Plate bolted to a 150 kg robot tool; the robot's half locks onto its upper face. Datum: that face and the centre; mm.

- Tool below: ISO 9409-1-125-6-M10, first screw at 30°, dowel at x -62.5. Height limit 40.
- Steel locking ring: 118.97 across, z +0.5 to -14.5, six M6 threads on radius 52 from 50°; 9 kN pull each. Inside it, 15 mm balls centred at z -11.5 span 84.
- Two replaceable steel bushings, radius 71.5, at 54° and 234°: head 20.7 x 2.5, body 16.025 down to z -18; 16.4 kN sideways each.
- Eight air lines, 7 bar, radius 80.5, at 27, 142, 161, 180, 199, 218, 315, 333°. Rubber 45° noses, 10 across at z -4, need 0.5 squeeze. Radial G3/8 fittings, 12 mm studs.
- Signal box: flat at y -75, M4 at x ±25, z -5.5 and -23.5.
- A presence sensor in the robot's half reads a target in the upper face at x 67, y 2: seat 9 across, 8 deep.
- Splash, dust; light weight matters.
- 800 a year.

Light weight and threads under load point to 7075-T6. The plate is turned from bar, milled, ported on an indexer and hard anodised. It is 187 mm across and 36 thick.

The ring sits in a 119 mm recess, 14.5 deep. Its screws come from below and clamp 10.5 mm of aluminium under their heads. Below the ring the bore opens to 86 mm, which clears the balls, then narrows to the 80 mm tool recess.

Each bushing has a 16 mm bore under a 21 mm counterbore. A 15 mm hole runs on through the plate, so a drift can reach the bushing's end.

Air seats are 90° cones, 17 mm at the mouth, which gives the 0.5 squeeze. From each, an 8 mm drilling slants inward at 25° to open behind the fitting's stud. Spot faces of 23.5 mm give the fittings a flat seat; at 19° spacing about 7 mm stays between them.

The model, in CadQuery:

```python
"""Tool body."""

from math import cos, radians, sin
import cadquery as cq

BODY_D, FLAT_Y, EDGE = 187, 75, 0.5
TOOL_H = 36
G38 = (16.66, 1.337, 15, 13, 17.5)  # ISO 228 G3/8
MOUNT_TAP = (10, 1.5, 8.5, 16, 19)
FLAT_TAP = (4, 0.7, 3.3, 9.5, 11.5)
SPARE_TAP = (4, 0.7, 3.3, 6.5, 7.6)  # ends short of the bushing's seat
MOUNT_R, MOUNT_ANGLES = 62.5, range(30, 360, 60)
PILOT_D = 80
DOWEL_D, DOWEL_DEPTH, DOWEL_AT = 10, 12, (-MOUNT_R, 0)
ROOT_CHAMFER = 0.7
M6_CLEAR = 6.6
M6_SINK_D = 11
AIR_ANGLES = [180 + 19 * k for k in range(-2, 3)] + [-45, -27, 27]
AIR_R, AIR_D, SEAT_D = 80.5, 8, 17
AIR_SLANT = 25
AIR_SLANT_DEPTH = 11
THROAT_Z = (AIR_D - SEAT_D) / 2
SPOT_D, SPOT_R = 23.5, 92
TOOL_PORT_Z = -18
RACE_D = 119
RACE_Z = -14.5
BALL_RELIEF = 3
RACE_SCREW_R, RACE_SCREW_ANGLES = 52, range(50, 360, 60)
RACE_SCREW_Z = -25
PIN_R, PIN_ANGLES = 71.5, (54, 234)
BUSH_SINK_D = 21
BUSH_D = 16
BUSH_HEAD_H = 2.5
BUSH_SEAT_DEPTH = 19
PIN_CLEAR_D = 15  # lets a drift reach the end of the bushing
SPARE_X = 43
TOOL_SPARE_Z = (-7.5, -25.5)
TOOL_STEP = (90, -22)  # x, upper edge
TARGET_AT, TARGET_D, TARGET_DEPTH = (67, 2), 9, 8  # seat for the presence sensor's target
MODULE_SCREW_X = 25
TOOL_SCREW_Z = (-5.5, -23.5)


def ring(r, angles):
    return [(r * cos(radians(a)), r * sin(radians(a))) for a in angles]


def pairs(x, heights):
    return [(side * x, z) for side in (-1, 1) for z in heights]


def drill(workplane, points, d, depth):
    """Cylinders to cut away; a negative depth runs against the workplane's normal."""
    return workplane.pushPoints(points).circle(d / 2).extrude(depth)


def tap(workplane, points, size, way=-1):
    d, _, core, thread_depth, drill_depth = size
    return drill(workplane, points, core, way * drill_depth).union(
        drill(workplane, points, d, way * thread_depth)
    )


def turned(*profile):
    """A solid of revolution about Z, from corners (diameter, z)."""
    return (
        cq.Workplane("XZ")
        .polyline([(d / 2, z) for d, z in profile])
        .close()
        .revolve(360, (0, 0, 0), (0, 1, 0))
    )


def plate(bottom, top):
    """The disc with two flats that the body starts from."""
    base = cq.Workplane("XY", origin=(0, 0, bottom))
    return (
        base.circle(BODY_D / 2)
        .extrude(top - bottom)
        .intersect(base.rect(2 * BODY_D, 2 * FLAT_Y).extrude(top - bottom))
        .faces("|Z")
        .edges()
        .chamfer(EDGE)
    )


above = cq.Workplane("XY")
below = cq.Workplane("XY", origin=(0, 0, -TOOL_H))
front = cq.Workplane("XZ", origin=(0, -FLAT_Y, 0))

body = plate(-TOOL_H, 0).cut(
    turned((0, 0), (RACE_D, 0), (RACE_D, RACE_Z), (PILOT_D + 2 * BALL_RELIEF, RACE_Z),
           (PILOT_D, RACE_Z - BALL_RELIEF), (PILOT_D, EDGE - TOOL_H), (PILOT_D + 2 * EDGE, -TOOL_H),
           (0, -TOOL_H))
)

# Tool screws and dowel, race screws, bushings
race_screws = ring(RACE_SCREW_R, RACE_SCREW_ANGLES)
pins = ring(PIN_R, PIN_ANGLES)
body = (
    body.cut(tap(below, ring(MOUNT_R, MOUNT_ANGLES), MOUNT_TAP, way=1))
    .cut(drill(below, [DOWEL_AT], DOWEL_D, DOWEL_DEPTH))
    .cut(drill(below, race_screws, M6_CLEAR, TOOL_H))
    .cut(drill(below, race_screws, M6_SINK_D, TOOL_H + RACE_SCREW_Z))
    .cut(drill(above, pins, PIN_CLEAR_D, -TOOL_H))
    .cut(drill(above, pins, BUSH_SINK_D, -BUSH_HEAD_H))
    .copyWorkplane(cq.Workplane("XY", origin=(0, 0, -BUSH_HEAD_H)))
    .pushPoints(pins)
    .cskHole(BUSH_D, BUSH_D + 2 * ROOT_CHAMFER, 90, BUSH_SEAT_DEPTH - BUSH_HEAD_H)
    .cut(drill(above, [TARGET_AT], TARGET_D, -TARGET_DEPTH))
)

# Air
spot = drill(cq.Workplane("YZ", origin=(BODY_D / 2, 0, TOOL_PORT_Z)), [(0, 0)], SPOT_D, SPOT_R - BODY_D / 2)
port = tap(cq.Workplane("YZ", origin=(SPOT_R, 0, TOOL_PORT_Z)), [(0, 0)], G38)
seat = turned((0, 0), (SEAT_D, 0), (0, -SEAT_D / 2)).translate((AIR_R, 0, 0))
throat = (
    cq.Workplane("XY")
    .circle(AIR_D / 2)
    .extrude(AIR_SLANT_DEPTH, both=True)
    .rotate((0, 0, 0), (0, 1, 0), AIR_SLANT)
    .translate((AIR_R, 0, THROAT_Z))
)
for tool in (spot, port, seat, throat):
    for a in AIR_ANGLES:
        body = body.cut(tool.rotate((0, 0, 0), (0, 0, 1), a))

# Module flat and side step
body = (
    body.cut(tap(front, pairs(MODULE_SCREW_X, TOOL_SCREW_Z), FLAT_TAP))
    .cut(tap(front, pairs(SPARE_X, TOOL_SPARE_Z), SPARE_TAP))
    .cut(
        cq.Workplane("XY", origin=(TOOL_STEP[0], 0, TOOL_STEP[1] - TOOL_H))
        .box(BODY_D, BODY_D, TOOL_H, centered=(False, True, False))
    )
)

result = body
```
